This cover closes the right side of a pool robot and carries one end of its lifting handle. Positions are (forward, up) from the floor under the robot's centre; "out" is from its middle plane.

- Chassis wall: behind 195.5 out. It offers 9.3 mm sockets at (±98, 192), 200 to 213 out, and 12 x 3 mm openings at (±36, 197.5).
- Roller pins, 10 mm, at (±72, 122), end 231.8 out and need support there. Their rollers end 226.4 out, and the drive pulley, at (0, 145), ends 232 out; the cover keeps them on.
- M5 screws at (±197, 53) pass through a rail into an axle. The rail lies 30 to 76 up and ends 232.5 out, but its bosses at the screws reach 233.5.
- The handle's 17.8 mm acetal pivot, with a 26 mm head inside, moves between (50, 247) and (-50, 247). Lift: up to 300 N.
- A 36 mm wide latch above slides down 18 mm to free it. Its bar, 77 mm long, blocks the middle of the pivot's path, and its 8 mm spring needs a seat at (0, 198), 205 out.
- Foam blocks with 9 mm holes sit at (±128, 125).
- A cable grommet with a 26 mm neck sits at (-75, 178).
- Below 107 up, leave tracks free to 228 out.
- Sun, chlorine. 6,000 a year.

One large, visible cover that must stand sun and knocks is a moulding in ASA, with 3 mm walls and flanks that lean 10° so that it leaves the tool easily.

The handle load comes first. The pivot runs in a slot 122 x 18 mm, whose edge a bevel thins to 2 mm. The pivot is round and that edge is straight, so they touch along a line. With 150 N on each end of the handle, and a joint stiffness of 1,440 MPa for acetal on ASA, the contact peaks at √(150 x 1,440 / (π x 2 x 8.9)) = 62 MPa; with all 300 N on this end, at 88 MPa. ASA that yields at 45 MPa bears about 75 MPa in such a contact, so the edge stands a level lift, but a lift by one end alone may press a slight dent into it. The bevel must therefore be left off the slot's straight upper edge, and stay round its ends, where the handle's arm comes close. On the full 3 mm, 300 N peaks at √(300 x 1,440 / (π x 3 x 8.9)) = 72 MPa, which the edge bears. Two T-shaped abutments inside the wall, below the slot, back up the latch's bar when the handle pulls along the slot.

Two pegs locate the panel in the chassis sockets. Two tongues with 0.8 mm barbs snap through the wall openings and hold the top, and the M5 screws hold the lower corners in recessed seats. A slide in the tool forms the barbs.

Bored bosses take the ends of the roller pins, and two pegs grip the foam. Below 107 mm only the outer skin remains, which leaves the tracks free. A plain 26 mm hole takes the cable's grommet.

The part in build123d (millimetres):

```python
"""Cable side panel. It is drawn face up: x runs forward, y up the robot, and z out from its middle plane."""

import math
from functools import cache
from build123d import *

ADD, CUT, KEEP = Mode.ADD, Mode.SUBTRACT, Mode.INTERSECT
STANDING = (Align.CENTER, Align.CENTER, Align.MIN)
QUADRANTS = [(1, 1), (-1, 1), (-1, -1), (1, -1)]
DRAFT, FINE_DRAFT, SHUT_OFF = 1.0, 0.6, 3.0  # the last on edges past which one half of a mould shuts on the other
WALL, THIN_WALL = 3.0, 2.5
LEAD_IN = 0.5
CORNER_R, ROOT_R = 1.5, 0.8  # inside corners between walls, and at the roots of ribs and bosses
COVE_SINK = 0.03  # the edges of a lofted radius run out under the faces that it joins
CLEAR = {2.9: 3.2, 3.5: 3.9, 4.2: 4.6, 3: 3.4, 4: 4.5, 5: 5.5}
AXLE_X, AXLE_Z = 197, 53
DRIVE_Z = 145
GUIDE_X = 72
GUIDE_Z = 122
GUIDE_PIN_D = 10
ROLLER_IN = 199
ROLLER_W = 27
ROLLER_PLAY = 0.4
GUIDES = [(-GUIDE_X, GUIDE_Z), (GUIDE_X, GUIDE_Z)]
WAIST = 88
CHASSIS_WALL = 3.5
CHASSIS_ROWS = [(WAIST, 125, 1.5), (115, 154, 6), (155, 185, 13), (192, 204, 15), (210, 210.5, 15), (226, 211, 15)]
WAIST_Y, WAIST_R, WAIST_WALL, RIM_Y, RIM_R = 192, 14, 4, 194.3, 42
PANEL_PEGS = [(-98, 192), (98, 192)]
PEG_D = 9
PEG_SEAT = 200
SNAP_X, SNAP_Y, SNAP_W, SNAP_T, SNAP_BARB, SNAP_ROOT, SNAP_TIP = 36, 198.5, 12, 3.5, 0.8, 205, 185
CABLE_X = -75
CABLE_Z = 178
GROMMET_NECK = 26
PANEL_BACK, PANEL_UPPER, PANEL_FACE, PANEL_CHEEK, PANEL_DRAFT = 195.5, 217, 236, 240, 10
PANEL_HALF = [(268, 25, 26), (172, 129, 60), (127, 156, 9), (74, 293, 24)]
LEDGE_R, LEDGE_LOW, LEDGE_SLOPE, CHEEK_AT, CHEEK_R, CHEEK_STEP, PANEL_BLEND = 292, 207, 23, (316, 28), 178, 1.5, 4
SKIRT_END, LIP = 107, 228.4
SLOT_Z = 247
SLOT_L = 122
SLOT_H = 18
LATCH_W = 36
LATCH_SKIRT = 277
LATCH_BAR_X = 38.5
LATCH_PLANE, LATCH_BRIDGE, LATCH_STEM, LATCH_STOP = 205, 211, PANEL_BACK + 3, 261
ABUTMENT_Y, ABUTMENT_SIZE, ABUTMENT_T, ABUTMENT_TIP, ABUTMENT_PLAY = 228, 10, 2, 208, 0.4
SPRING_SEAT = 198
FLOAT_PEG, FLOAT_PEG_END = (128, 125), 210


def lean(height, degrees=DRAFT):
    return abs(height) * math.tan(math.radians(degrees))


def between(a, b, share):
    return a + (b - a) * share


def oblong(half_x, half_y, r=0, x=0, y=0):
    return [(x + i * half_x, y + j * half_y, r) for i, j in QUADRANTS]


def both_halves(half):
    return half + [(-x, *rest) for x, *rest in reversed(half)]


def outline(points, z=0.0, grow=0.0):
    """The face within corners (x, y, radius), offset outward by grow."""
    if sum(a[0] * b[1] - b[0] * a[1] for a, b in zip(points, points[1:] + points[:1])) < 0:
        points = points[::-1]
    spots, corners = [Vector(p[0], p[1], z) for p in points], []
    for k, point in enumerate(points):
        a, b = (spots[k] - spots[k - 1]).normalized(), (spots[(k + 1) % len(spots)] - spots[k]).normalized()
        turn = math.atan2(a.cross(b).Z, a.dot(b))
        tip = spots[k] + Vector(a.Y + b.Y, -a.X - b.X) * (grow / (1 + a.dot(b)))
        radius = max(point[2] + grow * math.copysign(1, turn), 0.3) if point[2:] and point[2] else 0
        reach = radius * math.tan(abs(turn) / 2)
        corners.append((tip - a * reach, a, tip + b * reach, radius))
    edges = []
    for (start, way, end, radius), following in zip(corners, corners[1:] + corners[:1]):
        if radius:
            edges.append(Edge.make_tangent_arc(start, way, end))
        edges.append(Edge.make_line(end, following[0]))
    return Face(Wire(edges))


def lofted(faces, ruled=False):
    return Solid.make_loft([face.outer_wire() for face in faces], ruled)


def drafted(points, z0, z1, draft=DRAFT, grow=0.0):
    """An outline drawn from z0 to z1, narrowing by its draft."""
    return lofted([outline(points, z0, grow), outline(points, z1, grow - lean(z1 - z0, draft))], ruled=True)


def pad(points, z0, z1, draft=DRAFT, grow=0.0, mode=ADD):
    add(drafted(points, z0, z1, draft, grow), mode=mode)


def pin(d, z0, z1, mode=ADD):
    with Locations((0, 0, min(z0, z1))):
        Cylinder(d / 2, abs(z1 - z0), align=STANDING, mode=mode)


def boss(d, z0, z1, draft=FINE_DRAFT, mode=ADD):
    """A round of d at z0 that narrows toward z1."""
    radii = (d / 2, d / 2 - lean(z1 - z0, draft))[::1 if z1 > z0 else -1]
    with Locations((0, 0, min(z0, z1))):
        Cone(*radii, abs(z1 - z0), align=STANDING, mode=mode)


def mouth(d, z, inward, size=LEAD_IN):
    """The lead-in of a bore d whose mouth lies at z."""
    boss(d + 2 * size, z, z + math.copysign(size + 0.1, inward), 45, CUT)


def footed(d, z0, z1, draft=FINE_DRAFT, root=ROOT_R):
    """A boss that stands on a flat wall at z0, with a radius at its root."""
    r, sunk = d / 2, z0 - math.copysign(0.5, z1 - z0)
    section = [(0, sunk), (r + root + 0.1, sunk), (r + root + 0.1, z0), (r, z0, root), (r - lean(z1 - z0, draft), z1), (0, z1)]
    add(Solid.revolve(Plane.XZ * outline(section), 360, Axis.Z))


def inside_corners(part, where=lambda at: True):
    """The edges at which two faces meet in a sharp inside corner, and whose middle lies where asked."""
    sides = {}
    for face in part.faces():
        for edge in face.edges():
            sides.setdefault(edge, []).append((face, edge))
    corners = []
    for edge, pair in sides.items():
        if len(pair) == 2 and where(edge @ 0.5):
            a, b = (face.normal_at(edge @ 0.5) for face, _ in pair)
            if a.get_angle(b) > 50 and a.cross(b).dot(pair[0][1] % 0.5) < 0:
                corners.append(edge)
    return corners


def smooth(rows, count):
    """Rows along the parabolic spline that the given rows steer."""
    mids = [rows[0]] + [[(u + v) / 2 for u, v in zip(a, b)] for a, b in zip(rows[1:-2], rows[2:-1])] + [rows[-1]]
    out = []
    for i in range(count):
        s = i * (len(rows) - 2) / (count - 1)
        k = min(int(s), len(rows) - 3)
        out.append([between(between(a, b, s - k), between(b, c, s - k), s - k) for a, b, c in zip(mids[k], rows[k + 1], mids[k + 1])])
    return out


def slopes(rows, i):
    """How fast column i changes along column 0, at each row."""
    pairs = [(rows[max(k - 1, 0)], rows[min(k + 1, len(rows) - 1)]) for k in range(len(rows))]
    return [(b[i] - a[i]) / (b[0] - a[0]) for a, b in pairs]


def row_at(rows, z):
    a, b = next((a, b) for a, b in zip(rows, rows[1:]) if a[0] <= z <= b[0])
    return [between(u, v, (z - a[0]) / (b[0] - a[0])) for u, v in zip(a, b)]


def chassis_rows(wall=0.0):
    rows, out = smooth(CHASSIS_ROWS, 7), []
    for (z, x, bow), slope in zip(rows, slopes(rows, 1)):
        share = (z - WAIST) / (rows[-1][0] - WAIST)
        side = wall / CHASSIS_WALL * between(WAIST_WALL, 3.3, share)
        end = side if z == WAIST else wall * math.hypot(1, slope)
        out.append((z, x - end, bow, between(WAIST_Y, RIM_Y, share) - side, between(WAIST_R, RIM_R, share) - side))
    return out


def side_wall(z, wall=0.0):
    """How far out the chassis' side wall lies at height z."""
    rows = chassis_rows(wall)
    return row_at(rows, z)[3] if z > WAIST else rows[0][3] + lean(WAIST - z, FINE_DRAFT) * (1 if wall else -1)


@cache
def panel_body(wall=0.0):
    """The panel as one solid, less wall under its face and flanks."""
    back, face, grow = PANEL_BACK - bool(wall), PANEL_FACE - wall, lean(PANEL_FACE - PANEL_BACK + bool(wall), PANEL_DRAFT) - wall
    cheek, blend = CHEEK_R + 7.5 - wall / 2, ROOT_R if wall else PANEL_BLEND
    with BuildPart() as rounds:
        with Locations(*[(s * CHEEK_AT[0], CHEEK_AT[1]) for s in (-1, 1)]):
            boss(2 * cheek, face - 1, back, -3)
            boss(2 * cheek, face - 1, face + 6, 56)
    with BuildPart() as cheeks:  # they stand proud of the face, and their step runs on over the flanks
        pad(both_halves(PANEL_HALF), back, PANEL_CHEEK - wall, PANEL_DRAFT, grow + CHEEK_STEP)
        fillet(cheeks.faces().sort_by(Axis.Z)[-1].edges(), blend)
        add(rounds.part, mode=KEEP)
    with BuildPart() as panel:
        pad(both_halves(PANEL_HALF), back, face, PANEL_DRAFT, grow)
        with Locations((0, LEDGE_LOW + LEDGE_R)):
            boss(2 * (LEDGE_R + wall - lean(PANEL_FACE - PANEL_UPPER, LEDGE_SLOPE)), PANEL_UPPER - wall, PANEL_CHEEK + 1, -LEDGE_SLOPE, CUT)
        upper = panel.faces().filter_by(Plane.XY).sort_by(Axis.Z)[1]
        fillet(upper.edges().sort_by(Axis.Y)[1:], 9 - wall)
        fillet(panel.faces().sort_by(Axis.Z)[-1].edges(), blend)
        add(cheeks.part)
    return panel.part


AXLE_SCREWS, CORNER_SEAT = [(-AXLE_X, AXLE_Z), (AXLE_X, AXLE_Z)], PANEL_CHEEK - 4
PANEL_TOP = PANEL_HALF[-1][1] + lean(PANEL_FACE - PANEL_BACK - THIN_WALL, PANEL_DRAFT)


def panel_skirt_cut():
    """What is left open round the wheels and under the track."""
    return drafted(oblong(300, 100, y=SKIRT_END - 100), LIP, PANEL_BACK - 60, -SHUT_OFF)


def ledge_cove():
    """The radius at the root of the ledge, as far as the upper face is flat."""
    root, high, half_turn = LEDGE_R - lean(PANEL_FACE - PANEL_UPPER, LEDGE_SLOPE) + COVE_SINK, 2, 18.5
    floor = PANEL_UPPER - COVE_SINK
    section = [(root - high, floor - 0.5), (root - high, floor), (root, floor, CORNER_R), (root + lean(high, LEDGE_SLOPE), floor + high), (root + high, floor)]
    ribs = [Pos(0, LEDGE_LOW + LEDGE_R) * Rot(0, 0, k * half_turn / 4 - 90) * (Plane.XZ * outline(section)) for k in range(-4, 5)]
    return lofted(ribs)


def latch_notch():
    return drafted(oblong(LATCH_W / 2 + 0.3, 40, y=SLOT_Z + SLOT_H / 2 + 39), PANEL_UPPER + 1, PANEL_BACK - 1, -FINE_DRAFT)


SNAP_CATCH = side_wall(SNAP_Y, CHASSIS_WALL) - 0.15


def snap_cuts():
    """The neck and the lead-in of a panel's tongue."""
    top = SNAP_T / 2 - lean(PANEL_FACE - WALL + 1 - SNAP_CATCH, FINE_DRAFT)
    neck = [(top - SNAP_BARB, SNAP_CATCH), (top - SNAP_BARB, PANEL_BACK - 1), (top + 0.2, PANEL_BACK), (5, PANEL_BACK), (5, SNAP_CATCH)]
    lead = [(top - 1.3, SNAP_TIP), (top + 0.2, SNAP_CATCH - 1), (5, SNAP_CATCH - 1), (5, SNAP_TIP)]
    return [Solid.extrude(Plane.YZ * outline(cut, -SNAP_W), (2 * SNAP_W, 0, 0)) for cut in (neck, lead)]


@cache
def make_side_panel():
    inner, slot_top = PANEL_FACE - WALL, SLOT_Z + SLOT_H / 2
    slot = oblong(SLOT_L / 2, SLOT_H / 2, SLOT_H / 2 - 0.05, y=SLOT_Z)
    with BuildPart() as guides:
        with Locations(*[(s * (LATCH_W / 2 + 1), 0) for s in (-1, 1)]):  # they start above the path of the pivot's head
            pad(oblong(2, 30, y=LATCH_STOP + 30), PANEL_UPPER - 1, PANEL_BACK, FINE_DRAFT, lean(PANEL_UPPER - 1 - PANEL_BACK, FINE_DRAFT))
        add(panel_body(WALL / 2), mode=KEEP)
        ramp = ((LATCH_W / 2 + 8, PANEL_UPPER - WALL + 0.1), (LATCH_W / 2 + 1.5, LATCH_BRIDGE))  # leads the head onto the bridge
        loft([outline(oblong(x, 3, y=slot_top + 3), z) for x, z in ramp], ruled=True)
    with BuildPart() as panel:
        add(panel_body())
        add(panel_body(WALL), mode=CUT)
        fillet(inside_corners(panel.part, lambda at: at.Y > SKIRT_END and panel_body(WALL / 2).is_inside(at)), ROOT_R)
        add(ledge_cove())
        add(panel_skirt_cut(), mode=CUT)
        pad(oblong(100, 5, y=PANEL_TOP + 5), PANEL_BACK, PANEL_UPPER, 0, mode=CUT)  # a land for the gate
        # shallow band down the middle, broken by a boss over the pulley
        for low, high in ((10, DRIVE_Z - 20), (DRIVE_Z + 17, LEDGE_LOW + 10)):
            pad(oblong(16, (high - low) / 2, y=(high + low) / 2), PANEL_FACE - 1, PANEL_FACE + 0.5, -60, mode=CUT)
        pad(oblong(14, 5, 4.5, y=DRIVE_Z - 1), PANEL_FACE - 1, PANEL_FACE + 0.5, -60, mode=CUT)
        # the handle's slot and the latch's channel
        pad(slot, PANEL_UPPER - 1, PANEL_UPPER + 0.2, -80, mode=CUT)
        pad(slot, PANEL_UPPER - WALL - 1, PANEL_UPPER, 0, mode=CUT)
        add(guides.part)
        add(latch_notch(), mode=CUT)
        bridge_top = LATCH_SKIRT - 0.5
        pad(oblong(LATCH_W / 2 + 1.5, (bridge_top - slot_top) / 2, y=(bridge_top + slot_top) / 2), LATCH_BRIDGE, LATCH_BRIDGE + THIN_WALL, 0)
        with Locations(*[(s * (LATCH_W / 2 - 0.5), bridge_top - 7) for s in (-1, 1)]):  # lips before the latch's stem
            pad(oblong(1.2, 7), LATCH_BRIDGE, LATCH_STEM + 0.4, FINE_DRAFT)
        # an abutment at each end of the latch's bar takes the handle's pull along the slot, below the path of the pivot's head
        tee = [(ABUTMENT_SIZE / 2, 0), (ABUTMENT_SIZE / 2, ABUTMENT_T), (ABUTMENT_T / 2, ABUTMENT_T, ROOT_R), (ABUTMENT_T / 2, ABUTMENT_SIZE)]
        with Locations(*[Pos(s * (LATCH_BAR_X + ABUTMENT_PLAY), ABUTMENT_Y) * Rot(0, 0, -s * 90) for s in (-1, 1)]):
            pad(both_halves(tee), PANEL_UPPER - WALL, ABUTMENT_TIP, FINE_DRAFT)
        fillet(inside_corners(panel.part, lambda at: 0 < abs(at.X) - LATCH_BAR_X < 2 * ABUTMENT_SIZE and abs(at.Y - ABUTMENT_Y) < ABUTMENT_SIZE), ROOT_R)
        cradle = [(7, SPRING_SEAT - 3), (7, SPRING_SEAT + 5), (4.4, SPRING_SEAT + 5), (4.4, SPRING_SEAT)]
        pad(both_halves(cradle), inner + 1, LATCH_PLANE - 6, FINE_DRAFT, lean(inner + 1 - LATCH_PLANE, FINE_DRAFT))
        with Locations(*AXLE_SCREWS):
            footed(16, PANEL_CHEEK - WALL, CORNER_SEAT - THIN_WALL)
            pin(CLEAR[5], CORNER_SEAT - THIN_WALL, PANEL_CHEEK, CUT)
            boss(11, PANEL_CHEEK, CORNER_SEAT, 5, CUT)
        # seats and bosses inside
        seat = ROLLER_IN + ROLLER_W + 2 * ROLLER_PLAY
        with Locations(*GUIDES):
            footed(GUIDE_PIN_D + 5, inner, seat)
            boss(GUIDE_PIN_D + 0.15, seat, inner, mode=CUT)
            mouth(GUIDE_PIN_D + 0.15, seat, 1, 1)
        with Locations(*PANEL_PEGS):
            footed(PEG_D + 2 * lean(inner - PEG_SEAT, FINE_DRAFT), inner, PEG_SEAT)
            boss(PEG_D - 3.4, PEG_SEAT, inner, mode=CUT)
        with Locations(*[(s * FLOAT_PEG[0], FLOAT_PEG[1]) for s in (-1, 1)]):
            footed(10, inner, FLOAT_PEG_END)
            boss(6, FLOAT_PEG_END, inner, mode=CUT)
        # two tongues snap behind the chassis wall; a finger from inside frees them
        with Locations((-SNAP_X, SNAP_Y), (SNAP_X, SNAP_Y)):
            pad(oblong(SNAP_W / 2, SNAP_T / 2), inner + 1, SNAP_TIP, FINE_DRAFT)
            pad(oblong(1.1, 4, y=-4), inner + 1, SNAP_ROOT, FINE_DRAFT)
            add(snap_cuts(), mode=CUT)
        fillet(inside_corners(panel.part, lambda at: abs(abs(at.X) - SNAP_X) < SNAP_W and abs(at.Y - SNAP_Y) < SNAP_W and at.Z > PANEL_BACK), ROOT_R)
    return panel.part


@cache
def make_cable_side_panel():
    with BuildPart() as panel:
        add(make_side_panel())
        with Locations((CABLE_X, CABLE_Z)):
            pin(GROMMET_NECK, PANEL_FACE - WALL - 1, PANEL_CHEEK, CUT)
    return panel.part


result = make_cable_side_panel()
```
